- Rear panel of a mains bench instrument, 100 a year, indoors. It carries the connectors, is earthed and spreads about 5 W from a heat sink.
- Frame opening 320×129.2 mm, seat 2.5 mm deep, M2.5 threads at (±157,±61.2). Datum: centre, seen from behind.
- BNC jacks, 9.5 mm, flat 4 off-centre: x -43 and -18, y -17 and -42.
- Plate with two insulated jacks at y ±19, nuts 14.7 mm across corners: (-132,0), M3 at y ±32.
- Upright sockets: IEEE-488, shell 11.8×37.5, locks 46.8 apart, (-104.3,-8.5); D-sub, 7.9×17.2, locks 25 apart, (-77.5,-20).
- Potentiometer M7 (-76.5,26); sensor socket M11, 10 across flats (-15,44); blanking cap 12.7 (7.5,-17.5); key switch M19, 16 across flats (120.5,44).
- Mains module 28.1×61.1 (120.5,-20), M3 at x ±20.
- Heat sink 65.6×75 (56,0), M3 at (±27.5,±33); devices and leads within x -23.5 to 18, y -31.5 to 32.5 of its centre, and left of x -2.5 only within y -23 to 20.5.
- Earth wire at (-122,-48); label 75×20 (-107,-53).

One flat sheet can carry every connector, the earth and the heat. It is laser cut from 5052-H32 and anodised, with the earthing faces masked. At 2.5 mm it fills the seat flush. At 319.7 × 128.4 mm it has 0.15 mm play at each side and 0.4 mm above and below.

- **Heat sink window, 49 × 67 mm:** it clears the devices by at least 1 mm. The sink still bears on a frame 8.3 mm wide at the sides and 4 mm at top and bottom. The 6 mm corner radius leaves 2.8 mm of metal beside each screw hole; a square corner would leave 1.3 mm.
- **Flats:** the holes for the BNC jacks, sensor socket and key switch have flats, so these cannot turn while their nuts are tightened.
- **Insulated jacks:** a 16 × 54 mm window lets their nuts seat on the plate without touching the panel.
- **Pressed fasteners:** 4.2 mm holes take M3 nuts for the plate and mains module, whose screws then go in from outside. A 4 mm hole takes the earth stud. The corner, screw-lock and press-fit holes are drilled.

The part in CadQuery (millimetres):

```python
"""Rear panel."""

import cadquery as cq

M3_CLEAR = 3.4
M3_PRESS = 4.2
PANEL_W, PANEL_H, PANEL_T, PANEL_HOLE = 319.7, 128.4, 2.5, 2.7  # IEC 60297-3, 3U x 63 HP
SCREW_X, SCREW_Z = 157, 61.2
PANEL_SCREWS = [(x, z) for x in (-SCREW_X, SCREW_X) for z in (-SCREW_Z, SCREW_Z)]
PLATE_AT = (-132, 0)
PLATE_WINDOW = (16, 54)
PLATE_SCREWS = [(0, 32), (0, -32)]
BNC_AT = [(x, z) for z in (-17, -42) for x in (-43, -18)]
BNC_THREAD = 9.5
BNC_FLAT = 4
HOLE_PLAY = 0.2
BUS_AT, BUS_WINDOW, BUS_LOCKS = (-104.3, -8.5), (15.5, 39), [(0, 23.4), (0, -23.4)]  # IEEE-488
SERIAL_AT, SERIAL_WINDOW, SERIAL_LOCKS = (-77.5, -20), (12, 18.5), [(0, 12.5), (0, -12.5)]  # DE-9, IEC 60807-3
LOCK_HOLE = 3.2
KNOB_AT = (-76.5, 26)
POT_THREAD = 7
SENSOR_AT, SENSOR_THREAD, SENSOR_FLAT = (-15, 44), 11, 5
CAP_AT, CAP_HOLE = (7.5, -17.5), 12.7
LOCK_AT, LOCK_THREAD, LOCK_FLATS = (120.5, 44), 19, 16
INLET_AT, INLET_WINDOW, INLET_SCREWS = (120.5, -20), (28.5, 61.5), [(-20, 0), (20, 0)]
SINK_AT = (56, 0)
SINK_SCREWS = [(x, z) for x in (-27.5, 27.5) for z in (-33, 33)]
SINK_WINDOW, SINK_WINDOW_R = (49, 67), 6
REAR_STUD = (-122, -48)
STUD_D = 4


def about(centre, places):
    return [(centre[0] + x, centre[1] + y) for x, y in places]


REAR_NUTS = about(PLATE_AT, PLATE_SCREWS) + about(INLET_AT, INLET_SCREWS)
REAR_DRILLED = {PANEL_HOLE: PANEL_SCREWS, LOCK_HOLE: about(BUS_AT, BUS_LOCKS) + about(SERIAL_AT, SERIAL_LOCKS), M3_PRESS: REAR_NUTS, STUD_D: [REAR_STUD]}


def flatted(d, left, right, play=0):
    """A bush, or its hole, with flats against turning."""
    flats = cq.Workplane("XY").center((right - left) / 2, 0).rect(left + right + play, 2 * d).extrude(PANEL_T)
    return cq.Workplane("XY").circle((d + play) / 2).extrude(PANEL_T).intersect(flats)


def window(at, size, radius):
    return cq.Workplane("XY").center(*at).rect(*size).extrude(PANEL_T).edges("|Z").fillet(radius)


def rear_panel_blank():
    panel = cq.Workplane("XY").rect(PANEL_W, PANEL_H).extrude(PANEL_T)
    for at, size in ((PLATE_AT, PLATE_WINDOW), (BUS_AT, BUS_WINDOW), (SERIAL_AT, SERIAL_WINDOW), (INLET_AT, INLET_WINDOW)):
        panel = panel.cut(window(at, size, 0.5))
    panel = panel.cut(window(SINK_AT, SINK_WINDOW, SINK_WINDOW_R))
    for places, hole in ((BNC_AT, BNC_HOLE), ([SENSOR_AT], SENSOR_HOLE), ([LOCK_AT], KEY_SWITCH_HOLE)):
        for x, y in places:
            panel = panel.cut(hole.translate((x, y, 0)))
    panel = drill(panel, [KNOB_AT], POT_THREAD + HOLE_PLAY)
    panel = drill(panel, [CAP_AT], CAP_HOLE)
    return drill(panel, about(SINK_AT, SINK_SCREWS), M3_CLEAR)


def drill(panel, places, d):
    return panel.faces(">Z").workplane(origin=(0, 0, PANEL_T)).pushPoints(places).hole(d)


BNC_HOLE = flatted(BNC_THREAD, BNC_FLAT, BNC_THREAD, HOLE_PLAY)
SENSOR_HOLE = flatted(SENSOR_THREAD, SENSOR_FLAT, SENSOR_FLAT, HOLE_PLAY)
KEY_SWITCH_HOLE = flatted(LOCK_THREAD, LOCK_FLATS / 2, LOCK_FLATS / 2, HOLE_PLAY)

result = rear_panel_blank()
for d, places in REAR_DRILLED.items():
    result = drill(result, places, d)
```
